- Closes the bottom of a hydraulic cylinder and joins it to its mounting eye.
- Datum: the cylinder's axis and the eye's flat face.
- Eye: a block 42 x 43 mm, welded to the datum face. Oil comes out of it on the axis, through a 6.8 mm hole.
- Barrel: 72 mm outside, 60 mm bore, starting 10 mm from the datum. Its rim has a 5 mm welding bevel.
- The piston stops against this part each time the grapple opens fully. It bottoms 13 mm from the datum.
- 220 bar in work, up to 280 bar when the grapple is pried open.
- The seam must be sound through the whole wall.
- 300 a year.

At 280 bar the oil pushes on the end with 79 kN. As a plate held at its rim, 10 mm thick, it sees 0.75 × 28 × (30/10)² = 189 MPa, without counting the eye behind it. S355 carries that and welds to both neighbours without preheat.

It is a turned disc, 72 mm across to match the barrel. The rim has a 5 mm bevel that meets the barrel's own, so the two make a V almost through the 6 mm wall.

A spigot of 59.9 mm diameter and 3 mm length enters the bore. It centres the barrel, and it lies behind the root of the V as backing, so the weld can go right through without dripping into the bore. Its face is also the piston's stop, so the blow lands on 13 mm of solid steel and not on the seam.

A single 6.8 mm hole on the axis lets the oil in.

The model, in FreeCAD:

```python
"""Barrel end."""

import FreeCAD as App
import Part
from FreeCAD import Vector

BORE = 60
BARREL_D = 72
END_T, END_SPIGOT, SEAM_BEVEL = 10, 3, 5  # the end's seam is welded through the wall, with the spigot as its backing
OIL_WAY = 6.8


def chamfered(corners):
    """The (r, z) points of a turned section; a third number on a corner is its chamfer."""
    points = []
    for k, corner in enumerate(corners):
        here = Vector(corner[0], 0, corner[1])
        if len(corner) == 2:
            points.append(here)
        else:
            for other in (corners[k - 1], corners[(k + 1) % len(corners)]):
                along = (Vector(other[0], 0, other[1]) - here).normalize()
                points.append(here + along * corner[2])
    return points


def section(corners):
    points = chamfered(corners)
    return Part.Face(Part.makePolygon(points + points[:1]))


END_SECTION = [(OIL_WAY / 2, 0), (BARREL_D / 2, 0, 1), (BARREL_D / 2, END_T, SEAM_BEVEL), (BORE / 2 - 0.05, END_T), (BORE / 2 - 0.05, END_T + END_SPIGOT, 0.5), (OIL_WAY / 2, END_T + END_SPIGOT)]

end = section(END_SECTION).revolve(Vector(0, 0, 0), Vector(0, 0, 1), 360)

result = end
Part.show(result)
```
